This is the gearbox-side flange of a right-hand mecanum wheel, 60 mm across. Heights in mm run from the wheel's middle plane towards the gearbox.

It holds one end of nine 2 × 30 steel pins that carry rollers 12 across and 24.6 long. Pin middles: height 0, radius 24, 40° apart, leaning 45°, with the near ends anticlockwise seen from the gearbox. The nine rollers must stay put while the outer flange goes on.

That flange brings a spigot 30.9 across and 4.2 long with a 3.2 notch in line with a roller, and two bosses at radius 12.7, square to the notch, ending at height 4.6. They take 2 × 8 tapping screws with 3.8 heads, driven from your side.

A coupling drives the wheel with 78 N mm through a hexagon, 6.7 at its shoulder and tapering by 0.7° a side from there; the 8.8 shoulder bears at height 9. Gearbox bolts start at 19.5. Yearly: 10,000; any mould without slides.

The rollers have to stay in place during assembly, so the pin seats are 1.94 mm wide for 2 mm pins. They pinch each pin as it is pushed in. The seats open towards the middle plane, which also lets the ABS flange leave a mould without slides.

A drum with a 31.2 mm bore takes the outer flange's spigot. A 3 mm key inside it fits the notch, so the two sets of seats line up before the pins engage.

The web is 1.6 mm thick, with its outer face at height 9 for the coupling's shoulder. Its hexagonal hole is 6.9 mm across at that face, narrows by 0.7° a side like the coupling and runs on through a sleeve to the middle plane, which spreads the drive's 78 N mm over 9 mm of length.

Two wells reach down from the web to the bosses at height 4.6. The screw heads sink into them, inside a recess 32 mm across. Nine lobes, up to radius 29.4, surround the pins' ends and stay off the floor.

CAD program (CadQuery, mm):

```python
"""Inner flange RH."""

import math
import cadquery as cq

WHEEL_D = 60
DRAFT = 0.7  # degrees, on moulded walls and the hexagon
SLIP = 0.2
END_PLAY = 0.2
LEAD_IN = 0.3
PIN_D = 2  # ISO 2338 pins
SCREW_2_HEAD = 4.1
SCREW_2_CLEAR = 2.2
ROLLERS = 9
ROLLER_ANGLE = 45
ROLLER_D = 12
ROLLER_CIRCLE = (WHEEL_D - ROLLER_D) / 2
ROLLER_PIN_L = 30
LOBE_FACE, LOBE_WIDEST, WHEEL_FACE = 12.5, 8.8, 14.6
LOBE_ROWS = [(4.5, 22.9, 24.5, 21.5), (6.5, 23.9, 28.2, 21.5), (LOBE_WIDEST, 24.2, 29.4, 21.5), (11, 23.6, 28.7, 21.5),
             (12.6, 22.4, 26.9, 22), (13.7, 21, 24.3, 22.5), (14.3, 19.6, 21.2, 23), (WHEEL_FACE, 18.2, 18.2, 23)]
LOBE_SHAPE = (0, 0.07, 0.5, 0.88, 1, 0.88, 0.5, 0.07)  # share of a lobe's height, through one pitch
ROLLER_ROOM = ((LOBE_FACE, 5.45), (-1, 6.75))  # along the roller, radius
DRUM_R = 17.2
DRUM_BORE_R = 15.6
KEY_W = 3
PIN_PINCH, SEAT_FLARE = 0.06, 0.4  # the inner flange's seats hold the pins up while the outer one goes on; each seat has a funnel
HOLLOW = ((22, 9.8), (17.4, 12.4))  # roof of the cored ring behind the lobes
RECESS_R, INNER_WEB = 16, (7.4, 9)
HEX_AF, HEX_SLEEVE = 6.7, 10
HEX_SOCKET = HEX_AF + SLIP
WHEEL_SCREW_R = 12.7
WELL_D = 6.4
WELL_FOOT = 4.6
WELL_SEAT = 6
TAPER = math.tan(math.radians(DRAFT))


def polar(r, angle, z):
    a = math.radians(angle)
    return cq.Vector(r * math.cos(a), r * math.sin(a), z)


def turned(*profile):
    """A solid of revolution about z from (radius, z) corners."""
    return cq.Workplane("XZ").polyline(profile).close().revolve(360, (0, 0, 0), (0, 1, 0))


def post(d, root, tip):
    """A drafted round boss or core pin about z, d across at its root."""
    return turned((0, root), (d / 2, root), (d / 2 - TAPER * abs(tip - root), tip), (0, tip))


def rod(d, start, end):
    return cq.Workplane("XY", origin=(0, 0, start)).circle(d / 2).extrude(end - start)


def roller_plane(along=0.0):
    """Square to the first roller's axis; x points away from the wheel's axis."""
    lean = math.radians(ROLLER_ANGLE)
    y, z = math.sin(lean), math.cos(lean)
    return cq.Plane(origin=(ROLLER_CIRCLE, along * y, along * z), xDir=(1, 0, 0), normal=(0, y, z))


def flange_skin():
    """The domed face with its nine thumb-shaped lobes."""
    steps = len(LOBE_SHAPE)
    count = ROLLERS * steps
    rows = []
    for z, valley, crest, angle in LOBE_ROWS:
        points = [polar(valley + (crest - valley) * LOBE_SHAPE[k % steps], angle + (k - steps / 2) * 360 / count, z) for k in range(count)]
        edge = cq.Edge.makeSpline(points, periodic=True, parameters=list(range(count + 1)))
        rows.append(cq.Wire.assembleEdges([edge]))
    return cq.Workplane(obj=cq.Solid.makeLoft(rows))


def u_section(plane, r, out, down):
    """Round where it wraps a roller, open outwards and towards the wheel's middle."""
    mid = -r * math.sqrt(0.5)
    return (
        cq.Workplane(plane)
        .moveTo(-r, 0)
        .threePointArc((mid, mid), (0, -r))
        .lineTo(out, -r)
        .lineTo(out, down)
        .lineTo(-r, down)
        .close()
        .val()
    )


def at_rollers(tool):
    return cq.Workplane("XY").polarArray(0, 0, 360, ROLLERS).eachpoint(lambda loc: tool.val().moved(loc))


def flange_hollows(seat_d):
    """A room for each roller, a seat with a funnel for each pin's end, and the cored ring behind the lobes."""
    room = cq.Workplane(obj=cq.Solid.makeLoft([u_section(roller_plane(along), r, r + 3, 12) for along, r in ROLLER_ROOM]))

    end, r = ROLLER_PIN_L / 2 + END_PLAY, seat_d / 2
    half = [(r + 0.01, 0.5), (r + SEAT_FLARE, 2.2), (r + SEAT_FLARE + 0.1, 8)]
    corner = roller_plane(end).toWorldCoords((0, r))
    inside = cq.Workplane(cq.Plane(origin=corner, xDir=(1, 0, 0), normal=(0, -1, -TAPER))).rect(40, 40).extrude(40)
    seat = (
        cq.Workplane(roller_plane(end))
        .moveTo(-r, 0)
        .threePointArc((0, -r), (r, 0))
        .polyline([*half, *[(-x, y) for x, y in half[::-1]]], includeCurrent=True)
        .close()
        .extrude(LOBE_FACE - 1 - end)
        .intersect(inside)
    )

    (outer, eave), (inner, ridge) = HOLLOW
    return (
        turned((inner - TAPER * (ridge + 1), -1), (outer + TAPER * (eave + 1), -1), (outer, eave), (inner + 1.2, ridge), (inner, ridge))
        .union(at_rollers(room))
        .union(at_rollers(seat))
    )


def hex_prism(across, start, end, draft):
    height = end - start
    end_across = across - 2 * height * math.tan(math.radians(draft))
    corners = 1 / math.cos(math.radians(30))
    return (
        cq.Workplane("XY", origin=(0, 0, start))
        .polygon(6, across * corners)
        .workplane(offset=height)
        .polygon(6, end_across * corners)
        .loft(ruled=True)
    )


def at_wheel_screws(tool):
    return (
        cq.Workplane("XY")
        .pushPoints([(0, -WHEEL_SCREW_R), (0, WHEEL_SCREW_R)])
        .eachpoint(lambda loc: tool.val().moved(loc))
    )


def inner_flange_body():
    """The inner flange before its rollers' rooms are cored; its key clocks the outer one."""
    under, over = INNER_WEB
    key = cq.Workplane("XY", origin=(DRUM_BORE_R, 0, under)).rect(2.4, KEY_W + 0.15).extrude(-under, taper=DRAFT)
    return (
        flange_skin()
        .union(rod(2 * DRUM_R + 1, 0, 6))
        .cut(post(2 * DRUM_BORE_R, 0, under))
        .cut(turned((0, over), (RECESS_R - 0.2, over), (RECESS_R, WHEEL_FACE + 1), (0, WHEEL_FACE + 1)))
        .union(post(HEX_SLEEVE + 0.2, under, 0))
        .cut(hex_prism(HEX_SOCKET - 2 * TAPER * over, 0, over, -DRAFT))
        .cut(hex_prism(HEX_SOCKET - 0.2, over - LEAD_IN, over, -45))
        .union(key)
        .union(at_wheel_screws(post(WELL_D, under, WELL_FOOT)))
        .cut(at_wheel_screws(rod(SCREW_2_CLEAR, WELL_FOOT, over)))
        .cut(at_wheel_screws(post(SCREW_2_HEAD + 0.1, over, WELL_SEAT)))
    )


def make_inner_flange_rh():
    return inner_flange_body().cut(flange_hollows(PIN_D - PIN_PINCH))


result = make_inner_flange_rh()
```
